Three leads, 1.9, 1.6 and 1.2 mm thick, come down through a camera's hollow spindle, which turns 170° each way; this part stands still, keeps them off everything that turns and leads them aside. From the pan axis, with heights over the table, the spindle's 10 mm bore ends at 26, a pulley and steel ring with a 9.6 mm bore reach down to 23, and three screw heads sweep a radius of 9.9 mm down to 21.6. Two fixed posts with M3 threads end at 21.6, at (33, 7) and (30, −15), and the first screw also holds a cable clip under the part at (33, 0). The main board's top is at 13. The leads already hang through the spindle with their plugs on when the part is fitted. Yearly need: 20,000.

Since the plugs are already on, the leads must enter from the side, so tube and plate are slit. The slit is 1.1 mm wide at the tube's free end, less than the thinnest lead, and opens to about 2.6 mm at the plate. The leads are pushed past the springy end and stay in. Acetal gives that spring and slides well on cable jackets; the part is moulded along its tube.

The tube is 8.6 mm across at its tip, with a 0.9 mm wall, and rises to 34, well inside the spindle. It clears the steel ring by about 0.4 mm.

The 1.2 mm plate seats on the posts at 21.6, exactly where the screw heads end, so they would rub. A dish of 11 mm radius, 0.6 mm deep, gives them room. Underneath, the bore's lip is rounded, and two ribs 3 mm high flank the leads on their way to the clip.

CAD program (FreeCAD, mm):

```python
"""Pan cable guide. Its tube keeps the leads off spindle, pulley and clamp ring, and its dish off the screw heads."""

import math
import FreeCAD as App
import Part
from FreeCAD import Vector

DRAFT, SHUT_OFF = 1, 3  # degrees on ribs, and where the halves of a mould slide shut on each other
BOWL_Z = 3
BOWL_WALL = 2.4
PLATE_Z, PLATE_T = BOWL_Z + BOWL_WALL, 1.2  # bottom plate
PLATE_TOP = PLATE_Z + PLATE_T
POST_L = 35
GUIDE_WALL, GUIDE_SLIT, GUIDE_DRAFT = 0.9, 1.1, 0.6  # the guide stands still inside the turning spindle; the leads are pushed in through its slit
PAN_GUIDE_R, PAN_GUIDE_TOP, PAN_GUIDE_T = 4.3, 34, 1.2  # outside and end of its tube, and its plate
PAN_GUIDE_DISH, PAN_GUIDE_POST = (11, 0.6), (30, -15)  # radius and depth of the dish under the pulley's screws; its second post
PAN_GUIDE_RIBS = (4.8, 8, 27, 3)  # on either side of the leads: y, ends in x, and height
CLIP_REACH = 7
BASE_CLIP_X = 33
CLIP_POST_L = 20


def tan(degrees):
    return math.tan(math.radians(degrees))


def polar(r, degrees):
    return r * math.cos(math.radians(degrees)), r * math.sin(math.radians(degrees))


def turned(profile):
    """A solid of revolution about z from (r, z) points; a third number rounds that corner."""
    face = outline(profile)
    face.Placement = App.Placement(Vector(0, 0, 0), App.Rotation(Vector(0, 1, 1), 180))  # upright, on the -x side
    return face.revolve(Vector(0, 0, 0), Vector(0, 0, 1), 360)


def outline(points):
    """A face from (x, y) points; a third number rounds that corner."""
    ring = [Vector(p[0], p[1], 0) for p in points]
    corners = []  # start, middle and end of each corner's arc
    for i, p in enumerate(points):
        corner = ring[i]
        if len(p) < 3:
            corners.append((corner,))
            continue
        r = p[2]
        back = (ring[i - 1] - corner).normalize()
        ahead = (ring[(i + 1) % len(ring)] - corner).normalize()
        half = back.getAngle(ahead) / 2
        length = r / math.tan(half)
        middle = corner + (back + ahead).normalize() * (r / math.sin(half) - r)
        corners.append((corner + back * length, middle, corner + ahead * length))
    edges = []
    for i, corner in enumerate(corners):
        edges.append(Part.LineSegment(corners[i - 1][-1], corner[0]).toShape())
        if len(corner) == 3:
            edges.append(Part.Arc(*corner).toShape())
    return Part.Face(Part.Wire(edges))


def wedge(w, d, tip, root, at=(0, 0), draft=DRAFT):
    """A drafted rectangular rib or pocket along z, w by d at its tip."""
    grow = abs(root - tip) * tan(draft)
    sections = []
    for z, more in ((tip, 0), (root, grow)):
        x, y = w / 2 + more, d / 2 + more
        corners = [Vector(at[0] + i * x, at[1] + j * y, z) for i, j in ((-1, -1), (1, -1), (1, 1), (-1, 1))]
        sections.append(Part.makePolygon(corners + corners[:1]))
    return Part.makeLoft(sections, True, True)


def clip_screw(x):
    return x, CLIP_REACH


CLIP_POSTS = [clip_screw(BASE_CLIP_X), PAN_GUIDE_POST]
POST_TOP = PLATE_TOP + POST_L
PAN_GUIDE_Z = POST_TOP - CLIP_POST_L - PAN_GUIDE_T  # the underside of the guide's plate


def guide_slit(reach, tip, root, turn):
    """From a guide's axis outward; toward the tube's springy end it is narrower than the leads."""
    slit = wedge(reach, GUIDE_SLIT, tip, root, (reach / 2, 0), SHUT_OFF)
    return slit.rotated(Vector(0, 0, 0), Vector(0, 0, 1), turn)


(dish, sunk), (rib_y, rib_from, rib_to, rib_h) = PAN_GUIDE_DISH, PAN_GUIDE_RIBS
low, high, lean = PAN_GUIDE_Z, PAN_GUIDE_Z + PAN_GUIDE_T, (PAN_GUIDE_TOP - PAN_GUIDE_Z) * tan(GUIDE_DRAFT)
bore, reach = PAN_GUIDE_R - GUIDE_WALL, 2 * BASE_CLIP_X

guide = turned([(bore, PAN_GUIDE_TOP, 0.4), (PAN_GUIDE_R, PAN_GUIDE_TOP, 0.4), (PAN_GUIDE_R + lean, high - sunk, 0.6), (dish, high - sunk), (dish + 1, high), (reach, high),
                (reach, low), (dish + 1.3, low), (dish + 0.3, low - sunk), (bore + lean, low - sunk, 1.6)])

arm = outline([polar(dish + 2.5, -100), *((x + 4.2, y + 4.2 * math.copysign(1, y), 3) for x, y in CLIP_POSTS[::-1]), polar(dish + 2.5, 87)])
arm.translate(Vector(0, 0, low - 2))
plan = Part.makeCylinder(dish + 2.5, PAN_GUIDE_TOP, Vector(0, 0, low - 2))
plan = plan.fuse(arm.extrude(Vector(0, 0, PAN_GUIDE_TOP))).removeSplitter()
for x, y in CLIP_POSTS:
    plan = plan.cut(Part.makeCylinder(3.1 / 2, PAN_GUIDE_TOP, Vector(x, y, low - 2)))

guide = guide.common(plan)
guide = guide.cut(guide_slit(reach, PAN_GUIDE_TOP, low - sunk, 180))
ribs = [wedge(rib_to - rib_from, GUIDE_WALL, low - rib_h, low + 0.2, ((rib_from + rib_to) / 2, side * rib_y)) for side in (-1, 1)]
guide = guide.multiFuse(ribs).removeSplitter()

result = guide
Part.show(result)
```
